A marking head takes its cable through one panel socket, which must sit to one side of the operator's hand and below it. This part carries the socket and the plugs behind it.

Datum: the middle of three M4 threads, 15 mm apart in a level row, in the rear face of a bracket 47 mm wide. Seen from the front, the socket's centre is 58 mm left and 31 mm down. Its thread is M18 × 0.75 with a flat 8.3 mm from the axis, its nut is 22 mm across flats, and the panel may be up to 4 mm thick. Six small connectors stand in a row centred above the socket, in bundles 17, 14 and 17 mm wide with 3 mm gaps, to be tied 2 mm below the datum. The middle screw also holds the air hose's clip. Loads are tugs on cable and hose. Below the bracket's screws, keep clear from 25 mm down. 300 a year.

The outline follows what it carries: a bar 114 mm long and 38 mm high across the bracket and behind the connectors, and a lobe round the socket that narrows to 28 mm at its lower end. The bar ends 19 mm below the screws, so it stays out of the kept space. The lobe leaves room for the 22 mm nut.

It is a flat blank of 3 mm 6061, which suits the socket's clamping range and needs no bend. All the holes come from the same laser cut. The socket's hole is 18.3 mm with a flat at 8.45 mm. The flat stops the socket from turning when the cable's coupling ring is tightened.

Four 6 mm holes lie in the gaps beside the bundles. A cable tie through each neighbouring pair holds one bundle flat on the plate, so a tug on a device's lead doesn't reach the socket's own leads. Three 4.5 mm holes take the screws. Corners are R3, and the blank is tumbled, since leads lie against its edges.

The model, in CadQuery:

```python
"""Socket plate.

The origin is the middle screw hole, on the plate's rear face; the face at z = 3 lies on the bracket.
Seen from the front, x runs right and y up. PANEL_Z, PLUG_TIE_Z and the second figure of SOCKET_AT
are heights on the whole marking head, where the datum stands at 125.
"""

import math

import cadquery as cq

CLEAR = {3: 3.4, 4: 4.5, 5: 5.5}  # ISO 273 medium
PLUG_W = {4: 10, 2: 7}
PANEL_X, PANEL_Z, PANEL_H, PANEL_T, PANEL_R = (-92, 22), 125, 38, 3, 3
PANEL_SCREW_X, LOBE_W, LOBE_UNDER = 15, 28, 15
SOCKET_AT = (-58, 94)
SOCKET_THREAD = 18
SOCKET_KEY = 8.3
SOCKET_PLAY = 0.15
PLUG_TIE_Z = 123
PLUG_TIE_GAP = 3
PLUG_TIE_HOLE = 6
BUNDLE_W = (2 * PLUG_W[2], PLUG_W[2] + PLUG_W[4])  # the connectors are tied in twos: the home switches' in the middle, a motor's and a pair's at each side
PLUG_TIE_X = ((BUNDLE_W[0] + PLUG_TIE_GAP) / 2, (BUNDLE_W[0] + 3 * PLUG_TIE_GAP) / 2 + BUNDLE_W[1])


def less(points, x, y):
    return [(px - x, py - y) for px, py in points]


PANEL_HOLES = [(k * PANEL_SCREW_X, 0) for k in (-1, 0, 1)]
PANEL_SOCKET, *PANEL_TIE_HOLES = less([SOCKET_AT, *[(SOCKET_AT[0] + side * x, PLUG_TIE_Z) for side in (-1, 1) for x in PLUG_TIE_X]], 0, PANEL_Z)


def panel_corners():
    """A bar across the handle bracket, with a lobe below its free end."""
    (x0, x1), (x, y), half = PANEL_X, PANEL_SOCKET, PANEL_H / 2
    lobe = [(2 * x - x0, -half), (x + LOBE_W / 2, y - LOBE_UNDER), (x - LOBE_W / 2, y - LOBE_UNDER), (x0, -half)]
    return [(x0, half), (x1, half), (x1, -half), *lobe]


def socket_section(play=0):
    radius, flat = SOCKET_THREAD / 2 + play, SOCKET_KEY + play
    y = math.sqrt(radius**2 - flat**2)
    return cq.Workplane("XY").moveTo(flat, y).threePointArc((-radius, 0), (flat, -y)).close()


plate = (
    cq.Workplane("XY")
    .polyline(panel_corners())
    .close()
    .extrude(PANEL_T)
    .edges("|Z")
    .fillet(PANEL_R)
    .cut(socket_section(SOCKET_PLAY).extrude(PANEL_T).translate((*PANEL_SOCKET, 0)))
    .faces(">Z")
    .workplane(origin=(0, 0, 0))
    .pushPoints(PANEL_HOLES)
    .hole(CLEAR[4])
    .pushPoints(PANEL_TIE_HOLES)
    .hole(PLUG_TIE_HOLE)
)

result = plate
```
